- Closes the electronics end of a robot's wrist joint and comes off for service. 9,000 a year.
- Heights count outward from where the joint's axis meets the housing's rim. The rim is Ø78 and slants: it stands 0.18 mm higher for each mm toward the side port.
- A foam gasket 3 mm thick lies on the rim and should end up 2 mm thick all round, however hard the screws are driven.
- Three posts with M3 threads end at height 17.5, on a Ø64 circle at 60°, 180° and 300° from the port.
- Inside: a Ø70 circuit board with its face at 5.1, its plugs and wires, and a solenoid that reaches 17.5.
- Outside, a fabric cover slides over it: stay within Ø86 and height 25, without sharp edges or standing screw heads.
- Dust and splashes (IP54), 0 to 50 °C.

The gasket must not depend on screw torque, so the posts set its squeeze. Three bosses inside bear on the post ends with flat floors 2 mm thick; when they touch, the foam is at 2 mm.

At 9,000 a year I mould it in PC-ABS, which takes knocks and insulates. Walls are 2 mm, but about 1.4 mm in the brim's lip and round the screw wells, with 2° of draft on the sides.

The crown ends at height 23, with a flat top and a 7 mm round, so the cover slides over it. That leaves 3.5 mm over the solenoid and 16 mm over the board for plugs and wires.

At the rim the wall steps out to a brim about Ø82. It surrounds the gasket and laps 2.2 mm over the housing, which sheds splashes and locates the foam.

The screws sit in Ø7 wells up to 3.5 mm deep, so their heads stay under the surface. Each well has a flat floor for a sealing washer.

The cover would catch on square edges, so the brim's outer edges and the mouths of the wells have a 0.5 mm round. The mouths need it most: each well cuts into the crown's round, and would leave an edge of about 52° there. The mould parts where the round of the lip begins, and that line must be kept free of flash.

The part in CadQuery (millimetres):

```python
"""Small cap. z = 0 is where the joint's axis crosses the side port's, and z runs into the housing:
height h in the brief is z = -35 - h here. x points to the side port."""

import math
import cadquery as cq


class Small:
    """The three wrists."""
    r = 39
    post_circle = 32
    sleeve_end = -20
    rim_z, rim_slope, top_z, cap_round, cap_post = -35, 0.18, -58, 7, 28


DRAFT = math.tan(math.radians(1.5))
CLEAR = {2.5: 2.9, 3: 3.4, 4: 4.5, 8: 9}
SHIELD_T = 4.5
CAP_ANGLES = (60, 180, 300)
CAP_WALL = 2
CAP_LIP = 1.2
GASKET_T = 3
GASKET_SQUEEZE = 1
WELL_D = 7
EDGE_ROUND = 0.5  # on the brim's outer edges and the wells' mouths, so that the fabric cover can't catch
CAP_DRAFT = math.tan(math.radians(2))


def deck_z(s):
    return s.sleeve_end - SHIELD_T


def polar(r, angle):
    return r * math.cos(math.radians(angle)), r * math.sin(math.radians(angle))


def revolved(points):
    """A half section (r, z), revolved about z."""
    return cq.Workplane("XZ").polyline(points).close().revolve(360, (0, 0, 0), (0, 1, 0))


def holes(tool, places):
    return cq.Workplane("XY").newObject([tool.val().moved(place) for place in places])


def slant(z, slope):
    """A plane across the cap end, lower toward the side port; its normal points to the output."""
    return cq.Workplane(cq.Plane(origin=(0, 0, z), xDir=(1, 0, -slope), normal=(slope, 0, 1)))


def cap_face(s):
    """The plane in which the cap bears on its gasket."""
    return slant(s.rim_z, s.rim_slope).workplane(offset=GASKET_SQUEEZE - GASKET_T)


def past_face(s, offset):
    """All that lies past the cap's face, moved by offset."""
    return cap_face(s).workplane(offset=offset).circle(2 * s.r).extrude(2 * s.r)


def cap_seat(s):
    return deck_z(s) - s.cap_post


def cap_screws(s):
    return [polar(s.post_circle, -angle) for angle in CAP_ANGLES]


def cap_wall(s, r, end):
    """A drafted round, r at the middle of the rim."""
    return revolved([(0, s.rim_z + 30), (r + 30 * CAP_DRAFT, s.rim_z + 30), (r + (end - s.rim_z) * CAP_DRAFT, end), (0, end)])


def cap_bosses(s):
    """Each covers the end of a post and bears on it, which sets the gasket's squeeze."""
    seat, boss = cap_seat(s), WELL_D / 2 + 1.3
    return holes(revolved([(CLEAR[3] / 2, seat), (boss, seat), (boss + 30 * DRAFT, seat - 30), (0, seat - 30), (0, seat - CAP_WALL), (CLEAR[3] / 2, seat - CAP_WALL)]),
                 [cq.Location((x, y, 0)) for x, y in cap_screws(s)])


def cap_wells(s):
    floor = cap_seat(s) - CAP_WALL
    return holes(revolved([(0, floor), (WELL_D / 2, floor), (WELL_D / 2 + 30 * DRAFT, floor - 30), (0, floor - 30)]),
                 [cq.Location((x, y, 0), (0, 0, 1), 180 - angle) for (x, y), angle in zip(cap_screws(s), CAP_ANGLES)])  # turned so that each well's seam meets the flat top


def at_well_mouth(s, edge):
    """Whether a screw well meets the crown in this edge."""
    def at_mouth(point):
        x, y, z = point.toTuple()
        return z < cap_seat(s) - CAP_WALL - 1 and any(math.dist((x, y), p) < WELL_D / 2 + 0.3 for p in cap_screws(s))

    return all(at_mouth(edge.positionAt(t)) for t in (0, 0.5, 1))


def cap_outside(s):
    brim = cap_wall(s, s.r + 2.1, s.top_z).intersect(past_face(s, -CAP_WALL))
    crown = (
        cap_wall(s, s.r - 0.3, s.top_z)
        .faces("<Z").edges().fillet(s.cap_round)
        .union(brim)
        .cut(past_face(s, CAP_LIP + GASKET_T))
    )
    crown = crown.edges().sort(lambda e: e.Length())[-2:].fillet(EDGE_ROUND)  # the brim's two outer edges are the longest
    crown = crown.cut(cap_wells(s))
    return crown.edges().filter(lambda e: at_well_mouth(s, e)).fillet(EDGE_ROUND)


def cap_room(s):
    rebate = cap_wall(s, s.r + 0.7, s.top_z).intersect(past_face(s, 0))
    return (
        cap_wall(s, s.r - 0.3 - CAP_WALL, s.top_z + CAP_WALL)
        .faces("<Z").edges().fillet(s.cap_round - CAP_WALL)
        .union(rebate)
        .cut(cap_bosses(s))
    )


s = Small

result = cap_outside(s).cut(cap_room(s))
```
